Boiling oil in a diffusion pump throws up drops that must not reach the nozzles with the vapour. Two flat baffles stop them, and this is the lower, outer one. It sits in a drum of 744 mm inside diameter, 135 mm above the boiler floor, and goes in from below. A pipe of 189 mm outside diameter stands in the middle. The upper baffle is a 580 mm disc weighing 3.7 kg; three round bars, 16 mm thick and 40 mm high, carry it from this part, at 268 mm from the axis. Vapour has to pass between the two on its way to nozzle throats of 30,200 mm² in total, and should not be throttled here. It is exposed to vacuum and oil at about 240 °C. We build 60 pumps a year with one in each.

The ring blocks the outer part of the drum and leaves the middle open, under the upper disc. Its hole is 490 mm across, so the disc overlaps it by 45 mm all round. A drop can then pass straight through the 40 mm gap only if it flies flatter than about 42°, and such a drop hits the drum's wall.

The narrowest passage is that gap at the hole's edge: 3.14 x 490 x 40 = 61,600 mm². This is twice the area of the throats, so the baffle doesn't throttle them. The three bars stand in the middle of the overlap, with steel all round their feet.

Outside it measures 743.6 mm, which leaves 0.2 mm a side to slip into the drum and be welded. The drum is spun from sheet and its bore can be off by more than that, so I measure it first and cut the ring 0.4 mm smaller than the bore I find.

It carries less than 40 N, so 2 mm sheet is enough. A flat ring needs no forming: I laser cut it from DC01 and nickel plate it after welding.

The part in CadQuery (millimetres):

```python
"""Baffle ring."""

import cadquery as cq

WELD_GAP = 0.2
JET_T = 2
BASE_R = 372
BAFFLE_HOLE_R = 245

bore = 2 * BAFFLE_HOLE_R
outside = 2 * (BASE_R - WELD_GAP)
height = JET_T

result = cq.Workplane("XY").circle(outside / 2).circle(bore / 2).extrude(height)
```
